Front of a drone's four-sensor camera pod. It holds the lens rings and locates the sensor plate. Datum: middle of the pod's pitch axis; x across, z up, distances forward.

- Shell: ends at 31.5; 94 x 76 mm, 11 mm chamfers, grooves 33 x 1.8 top and bottom. Inner seat 1.2 mm inside the outline, 1.7 deep.
- Bonded rings, seated at 43.2: zoom (-19, -7.6), spigot 45, collar 48.8; rangefinder (31.3, 14.7), spigot 24.5; wide-angle (5, 23.4), spigot 12.
- Thermal lens (24.8, -20.2): front at 34.1, 19 mm clear, no window; a gasket squeezed to 1.4 mm seals it.
- Sensor plate at 28: M2 rods at (-33, 32.4), (33, 32.4), (41.3, -23), (-33, -32.4); 2.5 mm dowels at (-41.3, 23), (3, -30.4).
- Sensors weigh 163 g; 5 g landings. Keep it light.

The thermal lens lies 9 mm behind the other lenses' seats, and a flat front would put it at the end of a tunnel. So the lower half is set back to 36.7 mm, where a 1.2 mm wall and the squeezed gasket just reach the lens. Its bore is 21 mm. The upper half stands at 42 mm, joined by a 45 degree step.

A raised pad brings the rangefinder and wide-angle seats to 43.2 mm. The zoom ring is wider than either half allows, so it stands on its own barrel across the step.

I mill the cap from 6061. Pockets behind both halves follow the step and leave a 1.2 mm wall in front, which keeps it light. Their 2.1 mm corners suit a stout cutter.

Six posts tied to the outer wall reach the sensor plate. Four are tapped for the rods and two reamed for pressed dowels, so the lenses line up with their bores. A 1.5 mm lip centres the cap with 0.1 mm play.

CAD program (CadQuery, mm):

```python
"""Front cap. Origin at the brief's datum; forward is -y."""

import math
import cadquery as cq

LEAD_IN = 0.3
CUTTER_R = 1.6
PRESS = 0.02
POD_W = 94
POD_H = 76
POD_CHAMFER = 11
POD_CORNER_R = 4
WALL = 1.2
GROOVE_W, GROOVE_DEPTH = 33, 1.8
FACE_Y = -42
CHIN_Y = -36.7
SHELL_Y = -31.5
STEP_Z = -2.7
SEAM_EDGE = 0.3
FRONT_EDGE = 0.6
LIP_INSET = 1.3
LIP_T = 1.3
LIP_H = 1.5
CAP_CORNER_R = 2.1
ZOOM, RANGER, WIDE, THERMAL = (-19, -7.6), (31.3, 14.7), (5, 23.4), (24.8, -20.2)  # x and z of the four lenses
BEZEL_D = 48.8
BEZEL_BORE = 45
BEZEL_SEAT = 1.2
BEZEL_FOOT_R = 2.5
PAD_H, PAD_X, PAD_Z, PAD_R = 1.2, (-6.8, 44.9), (-0.4, 32.4), 30.5
RANGER_BORE = 24.5
WIDE_BORE = 12
THERMAL_BORE = 21
RODS = [(-33, 32.4), (33, 32.4), (41.3, -23), (-33, -32.4)]
ROD_D = 2
POST_OD = 6
DOWELS, DOWEL_D = [(-41.3, 23), (3, -30.4)], 2.5
CARRIER_Y = -28
THREAD_PITCH = 0.4
DRILL_POINT = 0.3  # length of a 118 degree point, in diameters

PAD_Y = FACE_Y - PAD_H
STEP_FOOT = STEP_Z - (CHIN_Y - FACE_Y)


def turned(centre, *profile):
    """A solid of revolution along y, from (diameter, y) corners."""
    return (
        cq.Workplane("XY", origin=(centre[0], 0, centre[1]))
        .polyline([(d / 2, y) for d, y in profile])
        .close()
        .revolve(360, (0, 0, 0), (0, 1, 0))
    )


def blind_hole(centre, d, depth, core, deep):
    """The cutter for a tapped or reamed hole, with the drill that goes ahead."""
    return turned(
        centre,
        (0, CARRIER_Y),
        (d, CARRIER_Y),
        (d, CARRIER_Y - depth),
        (core, CARRIER_Y - depth),
        (core, CARRIER_Y - deep),
        (0, CARRIER_Y - deep - DRILL_POINT * core),
    )


def at_y(y):
    """A workplane across the pod: x and z, seen from the front."""
    return cq.Workplane("XZ", origin=(0, y, 0))


def prism(sketch, back, front):
    """Extrudes a sketch forward from one y to another."""
    return at_y(back).placeSketch(sketch).extrude(back - front)


def pod_outline(inset=0):
    """The pod's section, or one that lies so far inside it."""
    x, z, skew = POD_W / 2 - inset, POD_H / 2 - inset, inset * math.tan(math.radians(22.5))
    cut, rim = POD_CHAMFER - inset + skew, GROOVE_W / 2 + skew
    corner_r = max(POD_CORNER_R - inset, CUTTER_R)
    # x, z and radius of each corner
    quarter = [
        (x, z - cut, corner_r),
        (x - cut, z, corner_r),
        (rim, z, CUTTER_R),
        (rim - GROOVE_DEPTH, z - GROOVE_DEPTH, CUTTER_R + inset),
    ]
    half = quarter + [(-a, b, r) for a, b, r in reversed(quarter)]
    corners = half + [(-a, -b, r) for a, b, r in half]
    outline = cq.Sketch().polygon([(a, b) for a, b, r in corners + corners[:1]])
    for a, b, r in corners:
        outline = outline.reset().vertices(cq.selectors.NearestToPointSelector((a, b, 0))).fillet(r)
    return outline.reset()


def cap_room(posts, above=-POD_H):
    """The pocket in a cap, round posts that are tied to the wall."""
    room = (
        pod_outline(LIP_INSET + LIP_T)
        .push([(0, above - POD_H)])
        .rect(2 * POD_W, 2 * POD_H, mode="s")
        .reset()
    )
    for x, z in posts:
        if abs(x) > POD_W / 2 - POST_OD:
            middle, way = (x + math.copysign(POST_OD / 2, x), z), 0
        else:
            middle, way = (x, z + math.copysign(POST_OD / 2, z)), 90
        room = room.push([middle]).slot(POST_OD, POST_OD, way, mode="s").reset()
    # Leave what a cutter of this radius can reach
    [face] = room
    wire = face.outerWire().offset2D(-CAP_CORNER_R)[0].offset2D(CAP_CORNER_R)[0]
    return cq.Sketch().face(wire)


def pad_foot():
    """The pad's outline where its sloping sides meet the face."""
    (left, right), (low, high) = PAD_X, PAD_Z
    outline = (
        cq.Sketch()
        .polygon([
            (left, low), (right - 6, low), (right, low + 6), (right, high - 7.4),
            (right - 7.2, high), (left + 6, high), (left, high - 6.4), (left, low),
        ])
        .push([ZOOM])
        .circle(PAD_R, mode="s")
        .reset()
        .vertices()
        .fillet(1)
        .reset()
    )
    [face] = outline
    return cq.Sketch().face(face.outerWire().offset2D(PAD_H)[0])


def barrel(foot_y, foot_r):
    """The zoom lens's barrel, blended into the face at foot_y."""
    r, seat_y = BEZEL_D / 2, FACE_Y - BEZEL_SEAT
    bulge = foot_r * (1 - math.sqrt(0.5))
    profile = (
        cq.Workplane("XY", origin=(ZOOM[0], 0, ZOOM[1]))
        .moveTo(0, foot_y)
        .lineTo(r + foot_r, foot_y)
        .threePointArc((r + bulge, foot_y - bulge) if False else (r + foot_r - foot_r * math.sqrt(0.5), foot_y - bulge), (r, foot_y - foot_r))
    ) if False else (
        cq.Workplane("XY", origin=(ZOOM[0], 0, ZOOM[1]))
        .moveTo(0, foot_y)
        .lineTo(r + foot_r, foot_y)
        .threePointArc((r + bulge, foot_y - bulge), (r, foot_y - foot_r))
    )
    if foot_y - foot_r > seat_y + 1e-6:
        profile = profile.lineTo(r, seat_y)
    return profile.lineTo(0, seat_y).close().revolve(360, (0, 0, 0), (0, 1, 0))


# The upper half, which stands ahead
brow = (
    prism(pod_outline(), SHELL_Y, FACE_Y)
    .faces("<Y").edges().chamfer(FRONT_EDGE)
    .union(barrel(FACE_Y, BEZEL_SEAT))
)
step = (
    cq.Workplane("YZ")
    .polyline([
        (FACE_Y - 5, STEP_Z + 5), (FACE_Y - 5, -POD_H), (0, -POD_H),
        (0, STEP_FOOT), (CHIN_Y, STEP_FOOT),
    ])
    .close()
    .extrude(POD_W, both=True)
)
brow = brow.cut(step).cut(prism(pod_outline(), SHELL_Y, SHELL_Y - 1))

cap = (
    prism(pod_outline(), SHELL_Y, CHIN_Y)
    .faces("<Y").edges().chamfer(FRONT_EDGE)
    .faces(">Y").edges().chamfer(SEAM_EDGE)
    .union(brow)
    .union(barrel(CHIN_Y, BEZEL_FOOT_R))
    .union(at_y(FACE_Y).placeSketch(pad_foot()).extrude(PAD_H, taper=45))
)

# Inside: lip, pockets and posts
lip = (
    prism(pod_outline(LIP_INSET), SHELL_Y + LIP_H, SHELL_Y)
    .faces(">Y").edges().chamfer(LEAD_IN)
)
posts = RODS + DOWELS
cap = (
    cap.union(lip)
    .cut(prism(cap_room(posts), 0, CHIN_Y + WALL))
    .cut(prism(cap_room(posts, STEP_Z + 0.5), 0, FACE_Y + WALL))
    .union(at_y(CARRIER_Y).pushPoints(posts).circle((POST_OD - 0.6) / 2).extrude(CARRIER_Y - SHELL_Y))
)
for centre, d in ((ZOOM, BEZEL_BORE), (RANGER, RANGER_BORE), (WIDE, WIDE_BORE), (THERMAL, THERMAL_BORE)):
    cap = cap.cut(at_y(SHELL_Y).center(*centre).circle(d / 2).extrude(SHELL_Y - PAD_Y))
cap = cap.cut(
    turned(THERMAL, (0, CHIN_Y), (THERMAL_BORE + 1, CHIN_Y), (THERMAL_BORE, CHIN_Y + 0.5), (0, CHIN_Y + 0.5))
)
for rod in RODS:
    cap = cap.cut(blind_hole(rod, ROD_D, 4.6, ROD_D - THREAD_PITCH, 4.6 + 2 * THREAD_PITCH))
for dowel in DOWELS:
    cap = cap.cut(blind_hole(dowel, DOWEL_D - PRESS, 4, round(DOWEL_D - PRESS - 0.2, 1), 4.6))

result = cap
```
